A toy drone carries its camera in a two-piece case under the belly. This is the upper piece, which stays on the drone. Datum: middle of the case on its seam, z up, lens toward -y.

The belly is at z 7. Two 1.4 x 4 mm tapping screws go up into it from inside the case, at (0, -5) and (0, 3). A four-wire plug passes through the belly at (0, 8.8) and needs 10.6 x 5 mm. The lower piece has a 23 x 37 mm rim with 5 mm corners.

The video board is 0.8 mm thick, with its upper face at z 0.4. Screws of 1.4 x 6 mm come up through it at (6.6, -5.8) and (-6, 13.7), heads at z -1.4. The lens module is an 8 x 8 mm block, y -13.6 to -10.1, centred on z 0, with a 7 mm barrel that looks out of the front.

Production: 100,000 a year.

The lens must not shift against the case, so I use ABS, which is stiff and moulds accurately, with a 1.1 mm wall and 1° of draft. The flat top lies against the belly and has two screw holes and a 10.6 x 5 mm slot for the plug. The mounting screws are driven before the board goes in, so no outside lugs are needed.

Two 3 mm bosses reach down to z 0.4 and bear on the video board. The case screws pass through the board into these bosses, so the same two screws close the case and clamp the board.

At the front, a pocket holds the top 1.2 mm of the lens block with 0.2 mm of play in all in width and in depth, and none in height. Left dry, the lens could therefore still shift 0.1 mm either way, so a drop of UV-curing acrylic glue on each side fixes the block to the pocket's rim before the case is closed. The open case lets the lamp reach both drops, and this glue doesn't fog the lens as superglue can. The price is one more step at assembly, and a faulty lens module has to be broken out. Two 2.7 mm holes core the plastic above the block, but its corners stay 3 mm thick, nearly three times the wall, and may leave sink marks in the top, where the belly hides them. Half of a 7.2 mm hole in the front wall fits round the barrel; as it lies on the seam, it opens straight out of the tool.

The model, in CadQuery:

```python
"""Camera top."""

import math
import cadquery as cq

WALL = 0.9
DRAFT = 0.6  # degrees, on bosses and ribs
SMALL_PILOT = 1.1
SMALL_CLEAR = 1.6
SMALL_BOSS = 3
LONG = 6
PLAY = 0.2  # in all, round the lens block, which is glued in, and on the barrel's diameter
CASE_W = 23
CASE_L = 37
CASE_H = 14
CASE_CORNER = 5
CASE_DRAFT = 1
CASE_WALL = 1.1
CASE_MOUNTS = [(0, -5), (0, 3)]
CASE_SCREWS = [(6.6, -5.8), (-6, 13.7)]  # x, y of the screws that come up through the video board
CASE_SLOT = (0, 8.8, 10.6, 5)  # x, y, width, length: lets the plug through
VIDEO_T = 0.8
VIDEO_Z = -0.4
EYE_D, EYE_L, SENSOR_W, SENSOR_L, SENSOR_Y = 7, 5.6, 8, 3.5, -13.6
TAPER = math.tan(math.radians(DRAFT))


def boss(d, free, root):
    """A drafted post, d across at its free end."""
    height = abs(root - free)
    return cq.Workplane(obj=cq.Solid.makeCone(
        d / 2, d / 2 + height * TAPER, height, cq.Vector(0, 0, free), cq.Vector(0, 0, root - free)))


def rib(length, thick, free, root):
    """A drafted rib along x, so thick at its free edge."""
    grow = 2 * abs(root - free) * TAPER
    return (
        cq.Workplane("XY", origin=(0, 0, free))
        .rect(length, thick)
        .workplane(offset=root - free)
        .rect(length + grow, thick + grow)
        .loft(ruled=True)
    )


def case_body(wall):
    """Half of the camera's case above its seam; with wall, the room inside."""
    outline = (
        cq.Sketch()
        .rect(CASE_W - 2 * wall, CASE_L - 2 * wall)
        .vertices()
        .fillet(CASE_CORNER - wall)
    )
    return (
        cq.Workplane("XY")
        .placeSketch(outline)
        .extrude(CASE_H / 2 - wall, taper=CASE_DRAFT)
        .faces(">Z")
        .edges()
        .fillet(1.8 - wall)
    )


top = case_body(0).cut(case_body(CASE_WALL))

# pocket for the lens module
hollow = boss(SENSOR_L - 0.8, CASE_H / 2 - CASE_WALL, 0)
pocket = (
    rib(SENSOR_W + PLAY + 2 * CASE_WALL, SENSOR_L + PLAY + 2 * CASE_WALL,
        SENSOR_W / 2 - 1.2, (CASE_H - CASE_WALL) / 2)
    .cut(cq.Workplane("XY").box(SENSOR_W + PLAY, SENSOR_L + PLAY, SENSOR_W))
    .cut(hollow.translate((2, 0, 0)))
    .cut(hollow.translate((-2, 0, 0)))
)
top = top.union(pocket.translate((0, SENSOR_Y + SENSOR_L / 2, 0)))
top = top.cut(
    cq.Workplane("XZ", origin=(0, SENSOR_Y + 0.5, 0))
    .circle((EYE_D + PLAY) / 2)
    .extrude(2 * EYE_L)
)

for x, y in CASE_SCREWS:
    top = top.union(boss(SMALL_BOSS, VIDEO_Z + VIDEO_T, (CASE_H - WALL) / 2).translate((x, y, 0)))
top = top.cut(
    cq.Workplane("XY")
    .pushPoints(CASE_SCREWS)
    .circle(SMALL_PILOT / 2)
    .extrude(VIDEO_Z - 1 + LONG + 0.6)
)

top = top.cut(
    cq.Workplane("XY", origin=(0, 0, CASE_H / 2))
    .pushPoints(CASE_MOUNTS)
    .circle(SMALL_CLEAR / 2)
    .extrude(-2 * WALL)
)
top = top.cut(
    cq.Workplane("XY", origin=(0, 0, CASE_H / 2))
    .center(*CASE_SLOT[:2])
    .rect(*CASE_SLOT[2:])
    .extrude(-2 * WALL)
    .edges("|Z")
    .fillet(0.5)
)

result = top
```
